Heat-sink half-shell of an optical plug; 100,000 a year. Datum (mm): y from the tip, z from seam and cable axis.

Cage: 18.35 wide, flat floor z −4.25; stop face y 10.1, tab 10.6×1.2; latch shoulders y 39.7; connector to y 13; nose y 58.3–84.3, 19 wide.

Board: underside z 1, 13.2 wide, to y 52.3; 1.5 notches x ±5.9, y 33.5. Thermal pads: 10×10, y 26.5, z −1.65; 4×4, y 17.4, z −2.15.

Cover: toes held down beyond x ±6.7, y 15–16.2, z 1.3; M1.6 screws x ±5.6, y 55.3. Seal beads 0.6 high, x ±7, y 18–71.5.

Slider arms: 0.4 thick, x ±8.25; 2 high y 33–40.2, 5 to y 68, 6.4 to y 80.3, then 4.6; travel 2. Springs Ø1.8×9, x ±6.75, ending y 82.3.

Anchor: Ø5.2 barrel, y 73–76. Boot neck: 7×4.8, y 82.3–84.3.

Loads: latch 125 N, cable 90 N.

So many pockets, slots and seats in one small shell, 100,000 times a year, call for die casting. I take zinc, which fills thin walls, and nickel plate it. The floor is 0.9 mm and the walls have 1.5° of draft. The heat sink face is skimmed flat after casting.

The board rests on a ledge at z 1, about 0.6 mm wide each side, and tapered posts enter its notches. Pedestals rise to the two pads, so heat crosses metal for most of the way.

At the front, two hooks hold the cover's toes. They need side slides in the die but save two screws where there is no room for them. The rear screws get tapped bosses.

The side channels end in the latch shoulders, with a bevel on the edge over which a lifted flap rides out. Grooves 0.45 deep squeeze the seal beads by a quarter. A 3 mm wall with a half-round saddle takes the anchor, and a 2 mm rear wall stops the slider and the springs.

The part in FreeCAD (millimetres):

```python
"""Base. The shell under the host's heat sink."""

import math

import FreeCAD as App
import Part
from FreeCAD import Vector

WIDTH, HALF, NOSE_Y = 18.35, 4.25, 58.3
STOP_Y, STOP_W, STOP_DEEP = 10.1, 12.6, 1.5
SHOULDER_Y = STOP_Y + 29.6
CARD_W = 16.4
CARD_Z = 1.0
BOARD_T = 1.0
HOST_Y = STOP_Y + 2.9
MOUTH_Y, MOUTH_Z = HOST_Y + 0.3, -0.6  # the side walls begin behind the room for the QSFP-DD host connector
WALL, DRAFT, EDGE_R = 0.9, 1.5, 0.3
INNER = HALF - WALL
NOSE_W = 19
END_Y = 84.3
LIP_W = 14.2
CORNER_Y = 7.7
SCREW_X = 5.6
SCREW_Y = 55.3
SCREW_D = 1.6
ROOM_W, ROOM_YS, BOSS = 12, (MOUTH_Y + WALL, 69), 4.8  # room for the board's parts, and screw bosses
BULKHEAD_YS, SADDLE_D = (73, 76), 5.3  # wall that holds the anchor
REAR_Y, BAY_W = END_Y - 2, 9.6  # rear wall, and bays on both sides of the bulkhead
HOOK_X = 6.7
HOOK_YS = (15, 16.2)
HOOK_ZS = (1.3, 2.4)
POST_X, POST_Y, POST_D = 5.9, 33.5, 1.4  # posts in the board's notches
GASKET_X, GASKET_YS, GASKET_GROOVE = 7, (18, 71.5), (0.6, 0.45)
PLAY = 0.15
SHEET = 0.4
ARM_X = 8.25
ARM_H = 5
SLOT_W, FLUTE_Y = 0.7, 20
LET_OFF = 0.35  # bevel on the shoulder's edge, over which a lifted flap rides out
TIP_H = 2
KEEPER_YS = (32.5, 36)
STOP_H = 6.4
STEP_Y = 68
NECK_H = 4.6
SPRING_X = 6.75
SPRING_D = 1.8
SPRING_L = 9
LUG_Y, LUG_X = REAR_Y - SPRING_L, SPRING_X - SPRING_D / 2
BOOT_NECK = (7, 4.8)
SADDLE_L = BULKHEAD_YS[1] - BULKHEAD_YS[0]
BOARD_W, BOARD_END = 13.2, 52.3
DSP_H = 1.5
DSP_Y = 26.5
BUCK_H = 2
BUCK_Y = 17.4
PAD_SQUEEZED = 1.15
PAD_R = 1
DSP_PAD = (10, 10)
BUCK_PAD = (4, 4)


def about(middle, size):
    return middle - size / 2, middle + size / 2


def edges_at(shape, z):
    return [e for e in shape.Edges if all(abs(v.Z - z) < 1e-6 for v in e.Vertexes)]


def drafted(points, zs, r=0, edge=0, slope=DRAFT):
    """A solid on a right-angled, counterclockwise outline (x, y) at the first z, with draft to the second, where its edge is rounded."""
    rise = Vector(0, 0, zs[1] - zs[0])
    inset = abs(zs[1] - zs[0]) * math.tan(math.radians(slope))
    corners = [Vector(x, y, zs[0]) for x, y in points]
    rounds, uprights = [], []
    for i, corner in enumerate(corners):
        back = (corners[i - 1] - corner).normalize()
        ahead = (corners[(i + 1) % len(corners)] - corner).normalize()
        turn = ahead.cross(back).z  # 1 at an outer corner, -1 at an inner one
        centre = corner + (back + ahead) * r
        if r:
            lines = [(centre - d * r, centre - d * (r - turn * inset) + rise) for d in (ahead, back)]
        else:
            lines = [(corner, corner + (back + ahead) * (turn * inset) + rise)]
        lines = [sorted(line, key=lambda p: p.z) for line in lines]  # always upwards, so that the faces look outwards
        if r:
            rounds.append(Part.makeLine(*lines[0]).revolve(centre, Vector(0, 0, turn), 90))
        uprights.append(lines)
    faces = []  # in order around the outline
    for i in range(len(uprights)):
        (a, b), (c, d) = uprights[i - 1][-1], uprights[i][0]
        faces.append(Part.Face(Part.makePolygon([a, c, d, b, a])))
        if r:
            faces.append(rounds[i])
    sides = Part.Compound(faces)
    for z in sorted(zs):
        faces.append(Part.Face(Part.Wire(edges_at(sides, z))))
    body = Part.makeSolid(Part.Shell(faces))
    if edge:
        body = body.makeFillet(edge, edges_at(body, zs[1]))
    return body


def block(width, ys, zs, x=0, r=0, edge=0, slope=DRAFT):
    """A rectangle at the first z, extruded with draft to the second, where its edge is rounded: in the middle, or a pair at -x and x."""
    x0, x1 = about(0, width)
    body = drafted([(x0, ys[0]), (x1, ys[0]), (x1, ys[1]), (x0, ys[1])], zs, r, edge, slope)
    if x:
        return body.translated(Vector(-x, 0, 0)).fuse(body.translated(Vector(x, 0, 0)))
    return body


def across(points, xs):
    """A side view (y, z), extruded from one x to the other."""
    outline = [Vector(xs[0], y, z) for y, z in points]
    return Part.Face(Part.makePolygon(outline + outline[:1])).extrude(Vector(xs[1] - xs[0], 0, 0))


def shell():
    """What base and cover have in common, lying under the seam."""
    half = block(WIDTH, (0, NOSE_Y + 1), (-INNER, 0))
    half = half.fuse(block(WIDTH, (0, NOSE_Y + 1), (-INNER, -HALF), edge=EDGE_R))
    channel = ARM_X - SLOT_W / 2 + 1
    half = half.cut(block(2, (SHOULDER_Y, NOSE_Y + 2), (0, -ARM_H / 2 - PLAY), channel))  # its front end is the latch shoulder
    for width, ys, x in ((2, (FLUTE_Y, KEEPER_YS[0]), channel), (2, (KEEPER_YS[1], SHOULDER_Y + 1), channel), (SLOT_W, (FLUTE_Y + 1, SHOULDER_Y), ARM_X)):
        half = half.cut(block(width, ys, (0, -TIP_H / 2 - PLAY), x))
    for x in (-WIDTH / 2, WIDTH / 2):
        bevel = Part.makePolygon([
            Vector(x - LET_OFF, SHOULDER_Y, 0),
            Vector(x, SHOULDER_Y - 2 * LET_OFF, 0),
            Vector(x + LET_OFF, SHOULDER_Y, 0),
            Vector(x, SHOULDER_Y + 2 * LET_OFF, 0),
            Vector(x - LET_OFF, SHOULDER_Y, 0),
        ])
        half = half.cut(Part.Face(bevel).extrude(Vector(0, 0, -ARM_H / 2 - PLAY)))
    for z, edge in ((0, 0), (-HALF, EDGE_R)):
        half = half.fuse(block(NOSE_W, (NOSE_Y, END_Y), (-INNER, z), r=0.4, edge=edge))
    (y0, y1), (b0, b1) = ROOM_YS, about(SCREW_Y, BOSS)
    wide, narrow = ROOM_W / 2, SCREW_X - BOSS / 2
    plan = [
        (-wide, y0), (wide, y0),
        (wide, b0), (narrow, b0), (narrow, b1), (wide, b1),
        (wide, y1), (-wide, y1),
        (-wide, b1), (-narrow, b1), (-narrow, b0), (-wide, b0),
    ]
    half = half.cut(drafted(plan, (0, -INNER), r=0.8, edge=0.4))
    for ys in ((ROOM_YS[1] - 2, BULKHEAD_YS[0]), (BULKHEAD_YS[1], REAR_Y)):
        half = half.cut(block(BAY_W, ys, (0, -INNER), r=0.6, edge=0.3))
    half = half.cut(Part.makeCylinder(SADDLE_D / 2, SADDLE_L + 1, Vector(0, BULKHEAD_YS[0] - 0.5, 0), Vector(0, 1, 0)))
    half = half.cut(block(BOOT_NECK[0], (REAR_Y - 1, END_Y + 1), (0, -BOOT_NECK[1] / 2)))
    for height, ys in ((ARM_H, (NOSE_Y - 1, STEP_Y)), (STOP_H, (STEP_Y - 1, REAR_Y)), (NECK_H, (REAR_Y - 1, END_Y + 1))):
        half = half.cut(block(SLOT_W, ys, (0, -height / 2 - PLAY), ARM_X))
    trough = ARM_X - LUG_X + PLAY
    return half.cut(block(trough, (LUG_Y - SHEET, REAR_Y), (0, -SPRING_D / 2 - PLAY), ARM_X - trough / 2, slope=0))


def stop_recess():
    return block(STOP_W, (-12, STOP_Y), (-HALF, STOP_DEEP - HALF), r=0.4)


def pedestal(pad, y, zs):
    return block(pad[0], about(y, pad[1]), zs, r=PAD_R, slope=-DRAFT)


tapped = True

base = shell()
base = base.fuse(block(BOARD_W + 0.1, (MOUTH_Y, BOARD_END), (0, CARD_Z)))  # ledge for the board, which laps the seam
base = base.fuse(block(CARD_W, (MOUTH_Y, HOOK_YS[0]), (0, CARD_Z)))  # it runs into the hooks
base = base.cut(block(ROOM_W, (ROOM_YS[0], BOARD_END + 2), (0, CARD_Z), r=0.8, slope=-DRAFT))
base = base.cut(block(GASKET_GROOVE[0], (GASKET_YS[0] - 0.5, GASKET_YS[1] + 0.5), (0, -GASKET_GROOVE[1]), GASKET_X))
base = base.cut(block(WIDTH - 1.5, (-1, MOUTH_Y), (0, -INNER)))
base = base.cut(across([(-1, -INNER), (1, -INNER), (CORNER_Y, MOUTH_Z), (MOUTH_Y, MOUTH_Z), (MOUTH_Y, 1), (-1, 1)], about(0, NOSE_W)))
base = base.fuse(block(LIP_W, (0, MOUTH_Y + 0.5), (-INNER, STOP_DEEP - INNER)))
base = base.cut(stop_recess())

(y0, y1), (z0, z1) = HOOK_YS, HOOK_ZS
hook = across([(MOUTH_Y, 0), (y0, 0), (y0, z0), (y1, z0), (y1, z1), (MOUTH_Y, z1)], (HOOK_X, WIDTH / 2 - 0.1))
base = base.fuse(hook).fuse(hook.mirror(Vector(0, 0, 0), Vector(1, 0, 0)))

for pad, y, height in ((DSP_PAD, DSP_Y, DSP_H), (BUCK_PAD, BUCK_Y, BUCK_H)):
    base = base.fuse(pedestal(pad, y, (CARD_Z - height - PAD_SQUEEZED, -INNER)))

for x in (-POST_X, POST_X):
    post = Part.makeCone(POST_D / 2 + 0.1, POST_D / 2 - 0.03, INNER + CARD_Z + BOARD_T - PLAY, Vector(x, POST_Y, -INNER))
    base = base.fuse(post)

if tapped:
    for x in (-SCREW_X, SCREW_X):
        base = base.cut(Part.makeCylinder(SCREW_D / 2, HALF, Vector(x, SCREW_Y, -HALF)))

result = base.removeSplitter()
Part.show(result)
```
